Eleven thumb-set wheels in a hand stamp turn on this part, which itself must stay still. Measure from the inner face of the left leg.

- The right leg's inner face is at 116 mm. It is 2.5 mm thick, with a 7.1 mm hole.
- The left leg is also 2.5 mm thick. An M4 × 8 screw passes through it from outside and must fix the part to that leg only.
- Wheels with 7 mm bores and spacers with 7.1 mm holes fill the span, with 1.1 mm of play that must remain.

Band tension is 88 N, spread along the span; allow for 200 N. To change bands, the user takes the part out to the right and later pushes it back through the whole row. The stamp may be 130 mm wide over all, which leaves 5.9 mm for the part's head outside the right leg; nothing stands in the part's way out. Indoor air, 10,000 a year.

The shank is 6.8 mm across, which gives the wheels 0.2 mm of play. At 200 N the stress is 200 × 116 / 8 / 30.9 = 94 MPa, modest for C10C steel. The piece is cold headed from wire, then slotted, drilled, tapped and nickel plated.

The left end butts on the leg and is tapped M4. The screw has 5.5 mm of engagement in 10 mm of thread, so it clamps the leg against the axle and leaves the wheels' play alone.

The shank is 118.8 mm long. Its 8 mm head therefore stands 0.3 mm outside the right leg and cannot draw the legs together. The head has a slot, 1.2 mm wide and 1.5 mm deep, to hold the axle while the screw turns. A 0.4 mm chamfer leads the other end through the row.

CAD program (CadQuery, mm):

```python
"""Axle. Slotted head on top, tapped end on z = 0; it draws out for a change of bands."""

import cadquery as cq

BORE = 7
AXLE_D = BORE - 0.2
LEAD_IN = 0.4
HEAD_D, HEAD_H, HEAD_R = 8, 4.5, 1.5
HEAD_GAP = 0.3  # the head stands clear of the right leg, so the screw doesn't draw the legs in on the wheels
SLOT_W, SLOT_DEPTH = 1.2, 1.5  # holds the axle while its screw is turned
THREAD_D, THREAD_L, CORE_D, CORE_L = 4, 10, 3.3, 12.5  # M4 in the axle's end
FRAME_W = 121
FRAME_T = 2.5
LEG_X = FRAME_W / 2 - FRAME_T  # inner face
SHANK_L = 2 * LEG_X + FRAME_T + HEAD_GAP  # the axle butts on the left leg, and its screw clamps that leg to it

slot = cq.Workplane("XY", origin=(0, 0, SHANK_L + HEAD_H)).box(HEAD_D, SLOT_W, 2 * SLOT_DEPTH)

axle = (
    cq.Workplane("XY")
    .circle(AXLE_D / 2)
    .extrude(SHANK_L)
    .faces("<Z")
    .edges()
    .chamfer(LEAD_IN)
    .faces(">Z")
    .workplane()
    .circle(HEAD_D / 2)
    .extrude(HEAD_H)
    .faces(">Z")
    .edges()
    .fillet(HEAD_R)
    .cut(slot)
    .faces("<Z")
    .workplane(origin=(0, 0, 0))
    .hole(CORE_D, CORE_L)
    .faces("<Z")
    .workplane(origin=(0, 0, 0))
    .hole(THREAD_D, THREAD_L)
)

result = axle
```
